In each coil head of a 400 V motor, the innermost phase must be kept apart from the middle one, where the wires of both lie against each other in hot oil. The head is a ring that stands from 3 to 22 mm beyond the end of the iron; the inner phase fills it from 48 to 57 mm diameter and the middle phase starts at 57.5. The separator goes in from the head's outer end after winding and before lacing and varnishing, it must leave the coil sides free to cross into their slots next to the iron, and 3,000 are used a year.

Enamel alone shouldn't hold the voltage between two phases that rub together, so a sheet of insulation goes between them. Aramid paper 0.25 mm thick fills the gap exactly, survives the oil and bonds with the varnish.

The shape is a ring, 57 mm inside and 57.5 mm outside, with a lap. I make it from a straight strip, die-cut and rolled. A strip of π x 57.25 = 180 mm would have ends that only meet, and at that seam enamel alone would part the phases. The strip is therefore 10 mm longer, about 190 x 14 mm, and its ends lap by 10 mm. The paper is 0.5 mm thick at the lap, which reaches 0.25 mm into the middle phase, and the wires, still loose before lacing, give way to it. A strip wastes far less paper than anything cut round.

The 14 mm width is a compromise. It starts level with the head's outer end and stops 5 mm short of where the head begins at the iron side, because there the coil sides cross from one layer to another and would tear a wider strip. Lacing holds the paper until the varnish sets.

The part in FreeCAD (millimetres):

```python
"""Inner phase paper. z = 0 is its edge toward the iron, 8 mm from the iron's end."""

import FreeCAD as App
import Part
from FreeCAD import Vector

LINER_T = 0.25
PAPER_DS = (57, 67)
PAPER_L = 14
LAP_ANGLE = 20  # the strip's ends lap by 10 mm

bore = PAPER_DS[0]
outside = PAPER_DS[0] + 2 * LINER_T
width = PAPER_L

lap = Part.makeCylinder(outside / 2 + LINER_T, width, Vector(), Vector(0, 0, 1), LAP_ANGLE)
result = Part.makeCylinder(outside / 2, width).fuse(lap).cut(Part.makeCylinder(bore / 2, width))
Part.show(result)
```
